Cover for the underside of a robot's forearm, 1,000 a year. The elbow axis is x = 0, the tool shaft x = 400; the forearm's flat underside is z = 494, with M4 threads at (236, ±62) and (400, ±41.5). It must hide two 28 mm holes at (179, −40) and (184, 40), and the shaft's nut: Ø66 down to z = 482, then a turning Ø40 down to 447. A Ø44 collar on the shaft may rise into the cover from below.

Stay within the forearm: ±90 mm at the sides, 53 mm round the shaft. The upper arm passes underneath. It is 140 mm wide with its top at z = 468, and folds until its centre line lies 25.5° from the cover's. Hands and cartons knock the cover; there is no other load. Indoors, 5 to 40 °C.

The upper arm decides the shape. Where it passes, the cover may only be a shallow tray, with its bottom at z = 473, 5 mm above the arm. Round the shaft it can go deeper: a snout of Ø61 reaches down to z = 444, with a Ø46 opening for the collar. Its wall clears the turning nut by 8 mm, the opening's rim by 3 mm. A keel 48 mm wide runs back from the snout. It begins only at x = 227, where it still misses the folded arm at the side.

I mould it in ABS, which takes knocks, with a 2.5 mm wall. The tray's flanks lean 14°, so it leaves the tool easily, and its rear end is cut back at 45°. Inside corners are rounded by half the wall.

Each screw lies in a notch in the flank, on a 3 mm seat directly under the forearm, so it clamps the plastic flat instead of bending a tall wall.

The part in build123d (millimetres):

```python
"""Lower cover."""

import math
from functools import cache
from build123d import *

ARM2 = 400
FRAME_Z = 494
TRAY_Z, KEEL_Z, SNOUT_Z, SNOUT_R, TRAY_WALL, TRAY_DRAFT = 473, 458, 444, 30.5, 2.5, 14
TRAY_PLAN = [(160, 52, 28), (205, 51, 29), (ARM2, 0, 49)]  # circles x, y, r
KEEL_X, KEEL_Y, TRAY_CHAMFER = 227, 24, (134, 486)  # x and z at which the rear end is cut back at 45 degrees
KEEL_END, KEEL_DEEP, KEEL_FADE = ARM2 - 15, 14.5, 50  # the keel is deepest inside the snout, and fades into the tray at KEEL_X
TRAY_ROUND, ROOT_ROUND = TRAY_WALL / 2, 0.8  # in the lower cover's inside corners, and at the roots of snout and screw seats
COLLAR_R = 22


def outline(edges, z=0):
    """The face inside edges that run counter-clockwise."""
    return Face(Wire(edges)).moved(Pos(0, 0, z))


def wrap(circles, z=0):
    """The outline of a band round circles (x, y, r), listed counter-clockwise."""
    touch = []
    for (x0, y0, r0), (x1, y1, r1) in zip(circles, [*circles[1:], circles[0]]):
        touch.append(math.atan2(y1 - y0, x1 - x0) - math.acos((r0 - r1) / math.hypot(x1 - x0, y1 - y0)))
    rim = lambda c, a: (c[0] + c[2] * math.cos(a), c[1] + c[2] * math.sin(a))
    edges = []
    for k, c in enumerate(circles):
        a, b = touch[k - 1], touch[k]
        edges.append(Edge.make_three_point_arc(rim(c, a), rim(c, a + (b - a) % math.tau / 2), rim(c, b)))
        edges.append(Edge.make_line(rim(c, b), rim(circles[(k + 1) % len(circles)], b)))
    return outline(edges, z)


TRAY_BOLTS = [Pos(x, s * y) for x, y in ((236, 62), (ARM2, 41.5)) for s in (1, -1)]


def tray_plan(inset, z):
    (x0, y0, r0), (x1, y1, r1), (x2, _, r2) = TRAY_PLAN
    return wrap([(x0, y0, r0 - inset), (x0, -y0, r0 - inset), (x1, -y1, r1 - inset), (x2, 0, r2 - inset), (x1, y1, r1 - inset)], z)


def tray_rounds(inset):
    """The radii of outward and of hollow corners, which keep the wall even."""
    return TRAY_ROUND + TRAY_WALL - inset, TRAY_ROUND + inset


def keel_section(x, inset):
    """The keel across x, with round edges and roots; over KEEL_FADE it flattens out into the tray's bottom."""
    depth, share = KEEL_DEEP * max(x - KEEL_X, KEEL_FADE) / (KEEL_END - KEEL_X), min((x - KEEL_X) / KEEL_FADE, 1)
    half_turn = math.radians(90 - TRAY_DRAFT) / 2
    edge = Vector(KEEL_Y - inset * math.tan(half_turn), -depth)
    root = edge + Vector(depth * math.tan(math.radians(TRAY_DRAFT)), depth)
    up, out = (root - edge).normalized(), Vector(1, 0)
    a, b = (r * math.tan(half_turn) for r in tray_rounds(inset))
    flank = [(edge - out * a, edge, edge + up * a), (edge + up * a, root - up * b), (root - up * b, root, root + out * b), (root + out * b, root + Vector(b, 8))]
    left, right = ([[Vector(x, s * p.X, TRAY_Z + inset + max(p.Y, share * p.Y)) for p in run] for run in flank] for s in (1, -1))
    runs = [(right[0][0], left[0][0]), *left, (left[-1][-1], right[-1][-1]), *(run[::-1] for run in right[::-1])]
    return Face(Wire([Edge.make_line(*run) if len(run) == 2 else Edge.make_bezier(*run, weights=[1, math.cos(half_turn), 1]) for run in runs]))


def tray_snout(inset):
    outward, hollow = tray_rounds(inset)
    steps = [(SNOUT_R - inset, SNOUT_Z + inset), (SNOUT_R + 0.5 - inset, KEEL_Z - 2 + inset), (SNOUT_R + 4 - inset, KEEL_Z - 1 + inset)]
    with BuildPart() as snout:
        with BuildSketch(Plane.XZ) as section:
            Polygon((0, SNOUT_Z + inset), *steps, (SNOUT_R + 11 - inset, TRAY_Z + 6), (0, TRAY_Z + 6), align=None)
            for corner, r in zip(steps, (min(outward, TRAY_WALL), hollow, outward)):
                fillet(section.vertices().sort_by_distance(corner)[0], r)
        revolve(axis=Axis.Z)
    return snout.part


@cache
def tray_body(inset):
    """The lower cover's outside, or with the wall as inset the room in it."""
    lean, outward = math.tan(math.radians(TRAY_DRAFT)), tray_rounds(inset)[0]
    cut_back = Plane((TRAY_CHAMFER[0], 0, TRAY_CHAMFER[1]), z_dir=(1, 0, 1)).offset(inset)
    with BuildPart() as body:
        loft([tray_plan(inset + (FRAME_Z - TRAY_Z - inset) * lean, TRAY_Z + inset), tray_plan(inset, FRAME_Z)], ruled=True)
        fillet(body.faces().sort_by(Axis.Z)[0].edges(), 4.5 - inset)
        split(bisect_by=cut_back)
        fillet(body.faces().filter_by(cut_back)[0].edges(), outward)
        loft([keel_section(x, inset) for x in (KEEL_X, KEEL_X + KEEL_FADE, KEEL_END)], ruled=True)
        with Locations((ARM2, 0)):
            add(tray_snout(inset))
        fillet(body.edges(Select.NEW), ROOT_ROUND + 0.6 * inset)
        for x, y, _ in (p.position for p in TRAY_BOLTS):  # each screw lies in a notch of the flank
            with BuildPart(mode=Mode.SUBTRACT) as notch:
                loft([wrap([(x, y, r + 0.8 * inset), (x, y + math.copysign(25, y), r + inset + 2)], z) for r, z in ((5.4, KEEL_Z - 3), (4.4, FRAME_Z - 3 + 1.6 * inset))], ruled=True)
                fillet(notch.faces().sort_by(Axis.Z)[-1].edges(), ROOT_ROUND)
            if inset:
                fillet([e for e in body.edges(Select.NEW) if e.center().Z < FRAME_Z - 0.1], TRAY_ROUND)
    return body.part


def tray_openings():
    return [Pos(ARM2, 0) * Solid.make_cone(COLLAR_R + 1.2, COLLAR_R + 1, TRAY_WALL, Plane.XY.offset(SNOUT_Z)), *(p * Solid.make_cone(2.35, 2.25, 3, Plane.XY.offset(FRAME_Z - 3)) for p in TRAY_BOLTS)]


@cache
def make_lower_cover():
    with BuildPart() as cover:
        add(tray_body(0))
        add(tray_body(TRAY_WALL), mode=Mode.SUBTRACT)
        add(tray_openings(), mode=Mode.SUBTRACT)
    return cover.part


result = make_lower_cover()
```
